- Cross plate of a glass-handling fork. It hangs under a robot's forearm and holds four tines.
- Datum: wrist axis, face toward the forearm (z = 0), z downward; mm.
- Wrist: flange 246 across, entering 3; eight M8 threads on a 226 circle, the first at 22.5°; 8 mm dowel at (0, 113).
- Tines: 60 x 25 tubes along y at x = -775, -375, -125 and 275, pointing to -y, roots at y = -124. Each lies on a saddle, 102 wide and 12 thick, on the lower side, with eight M5 threads at ±42, y = -216 to -132 in steps of 28.
- Load: 10 kg, 1.47 m ahead of the wrist, plus the tines; 0.2 kN m in all.
- The forearm is at z = -10, a second fork at z = 60.
- Vacuum, 80 °C. 12 a year.

Only 70 mm is free between forearm and second fork. A 50 mm plate leaves 10 mm on each side, and the tines have to fit inside it: 12 mm of saddle, 25 of tube and 13 for a clamp fill the 50 exactly. So each tine lies in a slot cut right through and open to the front, with a wider step below for its saddle. The saddle's screws come from above, with sunk heads.

The plate is 1180 mm wide to reach the outer tines, and swells to a 140 mm radius round the wrist. I mill it from 6061 and pocket it to a 4 mm skin, as every kilogram here hangs at the end of the arm. The long side's pocket is recessed for a flush lid that closes it against twist.

The wrist flange sits in a 3 mm deep bore that centres it. The dowel runs in a slot, so it only sets the angle. A small hole at the centre vents the hollow wrist.

The model, in CadQuery:

```python
"""Upper wrist plate."""

import math
import cadquery as cq


def polar(radius, angle, x=0, y=0):
    return x + radius * math.cos(math.radians(angle)), y + radius * math.sin(math.radians(angle))


def ring(circle, count, start=0, x=0, y=0):
    """Points evenly spaced on a bolt circle of that diameter."""
    return [polar(circle / 2, start + 360 * k / count, x, y) for k in range(count)]


def grid(xs, ys):
    return [(x, y) for x in xs for y in ys]


def plus_minus(size, middle=0):
    return middle - size, middle + size


M4_PITCH, M4_CORE = 0.7, 3.3
M5_CLEAR, M5_BORE = 5.5, 9.5
M8_CLEAR, M8_BORE = 9, 14
FIT = 0.04  # play of a spigot in its H7 seat; dowels are m6 in H7
C = 0.8  # lead-in chamfer on spigots and bores
SLOT_DEEP = 12  # of the slots for clocking dowels
SHOULDER_X = 250
PILOT = 3
FORE_OUTER = 140  # radius at the outer joint
LID_T = 4
LID_GAP = 0.5
VENT_D = 5.5
WRIST_FLANGE_D = 246
PLATE_SCREWS, PLATE_DOWEL_R, PLATE_SEAT = ring(226, 8, 22.5), 113, 17
PLATE_W, PLATE_T, PLATE_FRONT, PLATE_BACK, PLATE_SKIN, PLATE_CORNER, HUB_POCKET_D, HUB_POCKET_FLOOR = 1180, 50, -230, -20, 4, 16, 196, 12
ROOM_FRONT, ROOM_STEP, ROOM_FAR, ROOM_NEAR, PLATE_LID_OVER = -214, -100, (-824, -34), (-135, 99), 13
PLATE_ROOM = [(-193, ROOM_FRONT), (-307, ROOM_FRONT), (-307, ROOM_STEP), (-443, ROOM_STEP), (-443, ROOM_FRONT), (-707, ROOM_FRONT), (-707, ROOM_STEP),
              (ROOM_FAR[0], ROOM_STEP), ROOM_FAR, ROOM_NEAR, (ROOM_NEAR[0], ROOM_STEP), (-193, ROOM_STEP)]
PLATE_POCKET = [(213, -220), (-63, -220), (-63, -135), (132, -135), (132, 50), (330, -26), (330, -106), (213, -106)]
LID_RIM = PLATE_LID_OVER / 2
PLATE_LID_SCREWS = (grid((-250, -470, -575, -680), [ROOM_FRONT - LID_RIM]) + grid((-164, -375, -770), [ROOM_STEP - LID_RIM]) + [(ROOM_FAR[0] - LID_RIM, -68), (ROOM_NEAR[0] + LID_RIM, 0)]
                    + [(x, ROOM_NEAR[1] + LID_RIM + (x - ROOM_NEAR[0]) * (ROOM_FAR[1] - ROOM_NEAR[1]) / (ROOM_FAR[0] - ROOM_NEAR[0])) for x in range(-170, -800, -75)])
TINE_XS = (-525, -125, 125, 525)
TINE_W = 60
SLOT_END = -117
SLOT_CORNER = 7
SADDLE_W = 102
SADDLE_T = 12
SADDLE_PLAY = 0.5
SADDLE_SCREWS, SADDLE_SEAT = grid(plus_minus(42), (-216, -188, -160, -132)), 32


def shifted(points, *origins):
    return [(x + dx, y + dy) for dx, dy in origins for x, y in points]


def hull(*circles):
    """The outline of tangents and arcs round circles (x, y, radius), counter-clockwise."""
    following = circles[1:] + circles[:1]
    normals = [math.degrees(math.atan2(b[1] - a[1], b[0] - a[0]) - math.acos((a[2] - b[2]) / math.dist(a[:2], b[:2]))) for a, b in zip(circles, following)]
    x, y, r = circles[0]
    outline = cq.Workplane("XY").moveTo(*polar(r, normals[-1], x, y))
    for (x, y, r), b, start, end in zip(circles, following, normals[-1:] + normals, normals):
        turn = (end - start) % 360
        outline = outline.threePointArc(polar(r, start + turn / 2, x, y), polar(r, end, x, y)).lineTo(*polar(b[2], end, *b[:2]))
    return outline.close()


PLATE_DOWEL = [(0, PLATE_DOWEL_R)]
PLATE_TINES = [(x - SHOULDER_X, 0) for x in TINE_XS]


def plate_outline():
    left, right = plus_minus(PLATE_W / 2 - 3, -SHOULDER_X)
    return hull((left, PLATE_FRONT + 3, 3), (right, PLATE_FRONT + 3, 3), (right, PLATE_BACK - 3, 3), (0, 0, FORE_OUTER), (left, PLATE_BACK - 3, 3))


def pocket(points):
    """A room with round corners, from the skin up to the top of the plate."""
    return (
        cq.Workplane("XY", origin=(0, 0, PLATE_SKIN))
        .polyline(points).close()
        .extrude(PLATE_T - PLATE_SKIN)
        .edges("|Z").fillet(PLATE_CORNER)
    )


def root(width, low):
    """Open toward the plate's front, with round corners at the end."""
    return (
        cq.Workplane("XY", origin=(0, (PLATE_FRONT + SLOT_END) / 2, low))
        .rect(width, SLOT_END - PLATE_FRONT)
        .extrude(PLATE_T - low)
        .edges("|Z and >Y").fillet(SLOT_CORNER)
    )


bottom = cq.Workplane("XY")
top = cq.Workplane("XY", origin=(0, 0, PLATE_T))
lid_seat = cq.Workplane("XY", origin=(0, 0, PLATE_T - LID_T))

# A seat that locates the wrist flange, with its lead-in
flange_r = WRIST_FLANGE_D / 2
flange_seat = (
    cq.Workplane("XZ")
    .polyline([(0, 0), (flange_r + C, 0), (flange_r, C), (flange_r, PILOT), (0, PILOT)]).close()
    .revolve(360, (0, 0), (0, 1))
)

room = pocket(PLATE_ROOM)
lid = room.faces(">Z").wires().toPending().offset2D(PLATE_LID_OVER + LID_GAP).extrude(-LID_T, combine=False)

part = (
    plate_outline().extrude(PLATE_T)
    .cut(flange_seat)
    .copyWorkplane(top)
    .pushPoints([(0, 0)])
    .cboreHole(VENT_D, HUB_POCKET_D, PLATE_T - HUB_POCKET_FLOOR, PLATE_T)  # vents the hollow of the wrist
    .cut(room)
    .cut(pocket(PLATE_POCKET))
    .cut(lid)
)

tine_slot = root(TINE_W + SADDLE_PLAY, 0)
saddle_slot = root(SADDLE_W + SADDLE_PLAY, PLATE_T - SADDLE_T)
for x, _ in PLATE_TINES:
    part = part.cut(tine_slot.translate((x, 0, 0))).cut(saddle_slot.translate((x, 0, 0)))

saddle_screws = shifted(SADDLE_SCREWS, *PLATE_TINES)
part = (
    part
    .copyWorkplane(bottom).pushPoints(saddle_screws).circle(M5_CLEAR / 2).cutBlind(PLATE_T - SADDLE_T)
    .copyWorkplane(bottom).pushPoints(saddle_screws).circle(M5_BORE / 2).cutBlind(PLATE_T - SADDLE_T - SADDLE_SEAT)
    .copyWorkplane(top).pushPoints(PLATE_SCREWS).cboreHole(M8_CLEAR, M8_BORE, PLATE_T - PILOT - PLATE_SEAT, PLATE_T)
)

# For a dowel beside a spigot: it points to that, so it only clocks the piece
dowel_w = 8 + FIT / 2
part = part.copyWorkplane(bottom).pushPoints(PLATE_DOWEL).slot2D(4 + dowel_w, dowel_w, 90).cutBlind(PILOT + SLOT_DEEP)

# Blind threads, two diameters deep, with the tap drill running on below them
part = (
    part
    .copyWorkplane(lid_seat).pushPoints(PLATE_LID_SCREWS).hole(4, 2 * 4)
    .copyWorkplane(lid_seat).pushPoints(PLATE_LID_SCREWS).hole(M4_CORE, 2 * 4 + 2.5 * M4_PITCH)
)

result = part
```
